The last shaft of a small clockwork carries a friction brake that limits its speed. This pinion drives that shaft.

Measured along the shaft, from the face of its collar:
- Shaft 2 mm in diameter, knurled; the collar is 2.5 mm.
- The driving wheel lies between 1.8 and 2.4 mm. Both shafts can float 0.15 mm either way.
- The motor's side plate is at 3.1 mm.

The driving wheel has 36 teeth, module 0.5, a 20° pressure angle and a profile shift of −0.3. Its axis is 11.5 mm away.

What it must do:
- Turn 3.6 times as fast as the wheel, up to about 2,100 rpm.
- Pass 0.5 N·mm without slipping on the shaft.
- Run quietly with light oil.

30,000 are needed a year.

The ratio gives 36 / 3.6 = 10 teeth, and 0.5 × (36 + 10) / 2 = 11.5 mm agrees with the centres. So few teeth have thin feet. A shift of +0.3 thickens them and pairs with the wheel's −0.3.

The pinion is turned from bar and hobbed. Nothing on it has to be riveted or bent, so I can use C360, the free-cutting brass.

It is pressed against the collar, which sets its place without a gauge. With both shafts floating, the wheel can lie anywhere from 1.5 to 2.7 mm. A length of 2.8 mm keeps the whole wheel in mesh and still leaves 0.3 mm to the plate, or 0.15 mm when the shaft floats toward it.

The bore is 1.95 mm and goes over the knurl of the 2 mm shaft, which is plenty for 0.5 N·mm. Between the bore and the tooth roots, at 2.03 mm radius, about 1 mm of brass remains.

CAD program (FreeCAD, mm):

```python
"""Governor pinion."""

import math
import FreeCAD as App
import Part
from FreeCAD import Vector

SHAFT_D = 2
MODULE, SHIFT, BACKLASH = 0.5, 0.3, 0.05
GOVERNOR_TEETH = 10
PINION_L = 2.8


def polar(centre, distance, angle):
    return Vector(centre[0] + distance * math.cos(math.radians(angle)),
                  centre[1] + distance * math.sin(math.radians(angle)), 0)


def gear(teeth, shift):
    """Involute outline, 20 degrees, with a tooth on +x."""
    pitch_r, pressure = MODULE * teeth / 2, math.radians(20)
    base_r, tip_r, root_r = pitch_r * math.cos(pressure), pitch_r + MODULE * (1 + shift), pitch_r - MODULE * (1.25 - shift)

    def half_tooth(r):
        roll = math.acos(min(base_r / r, 1))
        thickness = MODULE * (math.pi / 2 + 2 * shift * math.tan(pressure)) - BACKLASH
        return math.degrees(thickness / (2 * pitch_r) + math.tan(pressure) - pressure - math.tan(roll) + roll)

    foot_r, edges = max(base_r, root_r), []
    flank = [foot_r, (foot_r + tip_r) / 2, tip_r]
    for k in range(teeth):
        at, step = 360 * k / teeth, 360 / teeth
        rise = [polar((0, 0), r, at - half_tooth(r)) for r in flank]
        fall = [polar((0, 0), r, at + half_tooth(r)) for r in reversed(flank)]
        root = [polar((0, 0), root_r, a) for a in (at + half_tooth(foot_r), at + step - half_tooth(foot_r))]
        floor = [fall[-1], *root, polar((0, 0), foot_r, at + step - half_tooth(foot_r))] if foot_r > root_r else root
        edges += [Part.Arc(*rise).toShape(), Part.makeLine(rise[-1], fall[0]), Part.Arc(*fall).toShape()]
        edges += [Part.makeLine(a, b) for a, b in zip(floor, floor[1:])]
    return Part.Face(Part.Wire(edges))


BORE_D = SHAFT_D - 0.05  # drilled, and pressed over the knurl

teeth = gear(GOVERNOR_TEETH, SHIFT)
pinion = teeth.extrude(Vector(0, 0, PINION_L))
pinion = pinion.cut(Part.makeCylinder(BORE_D / 2, PINION_L + 2, Vector(0, 0, -1)))

result = pinion
Part.show(result)
```
